This panel closes a rack chiller's front, under a cover at z 308.8 whose skirts are 432.6 apart. From the middle of its bottom edge, x to the left as you face it, M4 screws enter the base (x −190, −100, 150, 190; z 19) and a control tray (−57, 189; z 270). At x ±207, rack ears on its face send M4 screws through it into the side panels (z 40, 68, 242, 270), and handles take M5 screws from behind (z 95, 215; 200 N pull). Air enters at x −82 to 134, z 28 to 212; controls show at −50 to 180, z 237 to 298. A 40 mm filler neck and sight strip stand at x −165, z 134 to 283 in the sheet's plane (the neck leans out at 45°, and its mouth, up to z 296, must pass through as the panel slides on); a 48 mm filter bowl comes out at −143, z 30 to 86. A valve (M18) sits at 175, 45, a drain (M16) at −186, 41. Grille (−90, 142; z 36, 216) and hatch (−186, −108; z 112) need M4 threads. Yearly: 1,500.

About half of this face is openings, so the panel is a frame. It is 1.21 mm steel, punched, folded once and powder-coated, 424.7 wide. The top edge turns back 14 to stiffen the narrow strip over the controls and to lie under the cover.

Grille and hatch come off often, but 1.21 mm holds barely two turns of an M4 thread. Six extruded collars add 1.3 behind the sheet.

The filter opening is stepped: 90 wide above, for a hand, and 67 below, where 8.8 of sheet must remain beside the drain hole. The neck and sight strip share one upright slot 45 wide.

Ear screws pass through 4.5 holes, so their pull goes to the side panels and not to this sheet. The handles' 5.5 holes leave only 2.6 to the side edge. I accept that because the ear lies over them and spreads the load.

CAD program (CadQuery, mm):

```python
"""Front panel. Its front face stands at y = 547, facing +y; x and z count from the middle of its bottom edge."""

import cadquery as cq

SIDES = (1, -1)
WIDTH, DEPTH, HEIGHT = 435, 547, 310
T = 1.21
BEND = 1.5
K = BEND + T
X_FRAME = WIDTH / 2 - 2 * T
Y_INSIDE, Z_TOP = DEPTH - T, HEIGHT - T
SKIRT = 14
RIM = 26
COLLAR, CLEAR_M4, CLEAR_M5 = 1.3, 4.5, 5.5  # height of the tapped M4 collars, and clearance holes
Z_BASE_SCREWS = 19
X_HANDLE = 207
Z_HANDLE = 155
HANDLE_SPAN = 120
EAR_HOLES = (87, 115)
INTAKE, GRILLE = ((-82, 28), (134, 212)), ((-96, 24), (148, 222))  # corners in x and z
HATCH = [((-169, 28), (-102, 106)), ((-192, 59), (-102, 106))]
Z_HATCH_SCREWS = 112
PANEL_WINDOW = ((-50, 237), (180, 298))
Z_SIGHT = 126, 298  # the slot for the tank's sight strip and neck
X_TANK = -165
NECK_D = 40
BYPASS = (175, 45)
DRAIN = (-186, 41)

FRONT_BASE = [(x, Z_BASE_SCREWS) for x in (-190, -100, 150, 190)]
FRONT_TRAY = [(x, 270) for x in (-57, 189)]
GRILLE_SCREWS = [(x, z) for x in (GRILLE[0][0] + 6, GRILLE[1][0] - 6) for z in (RIM + 10, GRILLE[1][1] - 6)]
HATCH_SCREWS = [(x, Z_HATCH_SCREWS) for x in (HATCH[1][0][0] + 6, HATCH[1][1][0] - 6)]
EAR_SCREWS = [(s * X_HANDLE, Z_HANDLE + k * z) for s in SIDES for z in EAR_HOLES for k in SIDES]  # through ear and front panel into the side's lip
HANDLE_SCREWS = [(s * X_HANDLE, Z_HANDLE + k * HANDLE_SPAN / 2) for s in SIDES for k in SIDES]

# the front face, drawn in x and z; extrusions go into the sheet
front = cq.Workplane("XZ", origin=(0, DEPTH, 0))


def holes(places, d):
    return front.pushPoints(places).circle(d / 2).extrude(SKIRT)


def opening(corners_xz):
    (x0, z0), (x1, z1) = corners_xz
    return front.pushPoints([((x0 + x1) / 2, (z0 + z1) / 2)]).rect(x1 - x0, z1 - z0).extrude(SKIRT)


# sheet with its top edge bent inward
part = (
    cq.Workplane("YZ")
    .moveTo(Y_INSIDE, 0)
    .lineTo(DEPTH, 0)
    .lineTo(DEPTH, Z_TOP - K)
    .tangentArcPoint((DEPTH - K, Z_TOP), relative=False)
    .lineTo(DEPTH - SKIRT, Z_TOP)
    .lineTo(DEPTH - SKIRT, Z_TOP - T)
    .lineTo(DEPTH - K, Z_TOP - T)
    .tangentArcPoint((Y_INSIDE, Z_TOP - K), relative=False)
    .close()
    .extrude(X_FRAME - K, both=True)
)

# extruded M4 collars on the far face of the sheet
collars = (
    cq.Workplane("XZ", origin=(0, Y_INSIDE, 0))
    .pushPoints(GRILLE_SCREWS + HATCH_SCREWS)
    .circle((4 + T) / 2)
    .extrude(COLLAR)
)
part = part.union(collars).cut(holes(GRILLE_SCREWS + HATCH_SCREWS, 4))

part = (
    part.cut(holes(FRONT_BASE + FRONT_TRAY + EAR_SCREWS, CLEAR_M4))
    .cut(holes(HANDLE_SCREWS, CLEAR_M5))
    .cut(holes([BYPASS], 18.5))
    .cut(holes([DRAIN], 16.5))
)

for corners in (INTAKE, PANEL_WINDOW, *HATCH):
    part = part.cut(opening(corners))

sight = (
    front.pushPoints([(X_TANK, sum(Z_SIGHT) / 2)])
    .slot2D(Z_SIGHT[1] - Z_SIGHT[0], NECK_D + 5, 90)
    .extrude(SKIRT)
)

result = part.cut(sight)
```
